All the electrical units of a cart's control box, about 3.5 kg, stand on one plate that is wired on the bench and then lowered in.

Datum: plate centre; x across, y to the back; mm.
- Four M5 standoffs in the box at (±172, ±170), 10 above its floor.
- M5 unit screws, put in from above: controller x -121 and 51, y 11 and 139; contactor (84, 100), (160, 100); fuse (-160, 11), (-160, 119); converter (77, 15), (173, 15); receiver (-166, -55), (-50, -55); safety relay (-148, -150), (-32, -150).
- Circuit board on six press-in standoffs, 4.2 shank: x -26, 74 and 174, y -127 and -37.
- The box's opening, through which the plate is lowered: x ±188, y -233 to 183, corners rounded to 4 mm.
- Units must come off without lifting the plate. Vibration from rail joints.
- 60 a year.

Since the units must come off from above, nuts underneath are out. The plate itself carries the threads: at 5 mm thickness an M5 has one diameter of engagement, enough for units of 2 kg at most. Steel S235 holds these threads better under vibration than aluminium would.

The outline is 370 x 360 mm with 6 mm corners. It takes in every hole and passes the box's opening with 3 mm to spare at both sides and at the back.

There are 14 tapped holes for the units, four 5.5 mm clearance holes for the box's standoffs and six of 4.2 mm for the board's. The laser cuts the outline and the clearance holes; the others are drilled, and those for the units tapped. Zinc plating protects the plate without filling the threads as paint would.

The part in FreeCAD (millimetres):

```python
"""Gear plate."""

import FreeCAD as App
import Part
from FreeCAD import Vector

SIDES = (-1, 1)
CORNERS = [(sx, sy) for sy in SIDES for sx in SIDES]
UNIT_SCREW = 5
PLATE_W = 370
PLATE_L = 360
PLATE_T = 5
PLATE_SCREWS = [(sx * 172, sy * 170) for sx, sy in CORNERS]
CONTROLLER_AT, CONTROLLER_HOLES = (-35, 75), [(sx * 86, sy * 64) for sx, sy in CORNERS]
CONTACTOR_AT = (122, 100)
CONTACTOR_HOLES = [(s * 38, 0) for s in SIDES]
FUSE_AT = (-160, 65)
FUSE_HOLES = [(0, s * 54) for s in SIDES]
CONVERTER_AT, CONVERTER_HOLES = (125, 15), [(s * 48, 0) for s in SIDES]
RECEIVER_AT, RECEIVER_HOLES = (-108, -55), [(s * 58, 0) for s in SIDES]
SAFETY_AT = (-90, -150)
SAFETY_HOLES = [(s * 58, 0) for s in SIDES]
BOARD_AT = (74, -82)
BOARD_W = 210
BOARD_L = 100
BOARD_HOLES = [(k * (BOARD_W / 2 - 5), sy * (BOARD_L / 2 - 5)) for sy in SIDES for k in (-1, 0, 1)]
CLEARANCE = {3: 3.4, 4: 4.5, 5: 5.5, 6: 6.6, 8: 9, 10: 11, 12: 13.5, 16: 17.5, 20: 22}
STANDOFF = {3: 4.2, 5: 7.1}


def shifted(points, by):
    return [(x + by[0], y + by[1]) for x, y in points]


UNIT_SCREWS = (shifted(CONTROLLER_HOLES, CONTROLLER_AT) + shifted(CONTACTOR_HOLES, CONTACTOR_AT) + shifted(FUSE_HOLES, FUSE_AT)
               + shifted(CONVERTER_HOLES, CONVERTER_AT) + shifted(RECEIVER_HOLES, RECEIVER_AT) + shifted(SAFETY_HOLES, SAFETY_AT))
BOARD_POSTS = shifted(BOARD_HOLES, BOARD_AT)

plate = Part.makeBox(PLATE_W, PLATE_L, PLATE_T, Vector(-PLATE_W / 2, -PLATE_L / 2, 0))
plate = plate.makeFillet(6, [e for e in plate.Edges if e.BoundBox.ZLength > PLATE_T / 2])

holes = []
for points, d in ((PLATE_SCREWS, CLEARANCE[UNIT_SCREW]), (UNIT_SCREWS, UNIT_SCREW), (BOARD_POSTS, STANDOFF[3])):
    for x, y in points:
        holes.append(Part.makeCylinder(d / 2, PLATE_T + 2, Vector(x, y, -1)))

result = plate.cut(holes)
Part.show(result)
```
